Outer conductor of the coaxial output under an RF matching box; it plugs into a plasma chamber's feed. Heights are in mm below the underside of the box's floor, all diameters on one axis.
- Chamber: takes a 96 mm tube reaching 82 below. The mouth is recessed, 120 across and 16 deep.
- Box floor: an 82 mm hole. Four M4 screws come down through it on a 100 mm circle and reach 5 mm into this part.
- Insulator: a 90.8 mm disc whose underside must rest 8 below the floor, on its rim only.
- Inside, a 24 mm pin carries up to 4.4 kV peak; allow at least 10 mm of air.
- Return current: 39 A rms at 13.56 MHz, through the joint with the floor.
- The box is plugged in by hand, from above.
- Clean room, 5 to 40 °C. Annual quantity 300.

Apart from the screw holes, every surface here is round and on one axis, so the sleeve is turned. C360 brass cuts freely and conducts well; 5 µm of nickel keeps the contact faces from tarnishing.

The chamber fixes the 96 mm outside and 82 mm length. An 86 mm bore leaves a 5 mm wall and 31 mm of air round the pin.

The screws sit at 50 mm radius, outside the tube's 48 mm, so a collar has to hold them. At 108 mm across it leaves 2 mm of metal outside the threads. At 14 mm deep it fits the recess with 2 mm below and 6 mm all round. The threaded holes go 9 mm deep for 5 mm of screw, which leaves room for the tap's lead.

A 91 mm counterbore, 8 mm deep, seats the insulator on a ledge 2.5 mm wide. The lower outer edge has a 1.5 mm chamfer that guides the sleeve into the feed while the fitters hold the box.

CAD program (CadQuery, mm):

```python
"""Output sleeve."""

import cadquery as cq

SLEEVE_D = 96
SLEEVE_L = 82
COLLAR_D = 108
COLLAR_L = 14
SLEEVE_BORE = 86
SLEEVE_PCD = 100
DISC_D = 91
DISC_T = 8
SLEEVE_TAP = 9
LEAD_IN = 1.5

collar = cq.Workplane("XY").circle(COLLAR_D / 2).extrude(-COLLAR_L)

result = (
    cq.Workplane("XY")
    .circle(SLEEVE_D / 2)
    .extrude(-SLEEVE_L)
    .faces("<Z")
    .edges()
    .chamfer(LEAD_IN)
    .union(collar)
    .faces(">Z")
    .workplane(origin=(0, 0, 0))
    .cboreHole(SLEEVE_BORE, DISC_D, DISC_T)
    .faces(">Z")
    .workplane(origin=(0, 0, 0))
    .polarArray(SLEEVE_PCD / 2, 45, 360, 4)
    .hole(4, SLEEVE_TAP)
)
```
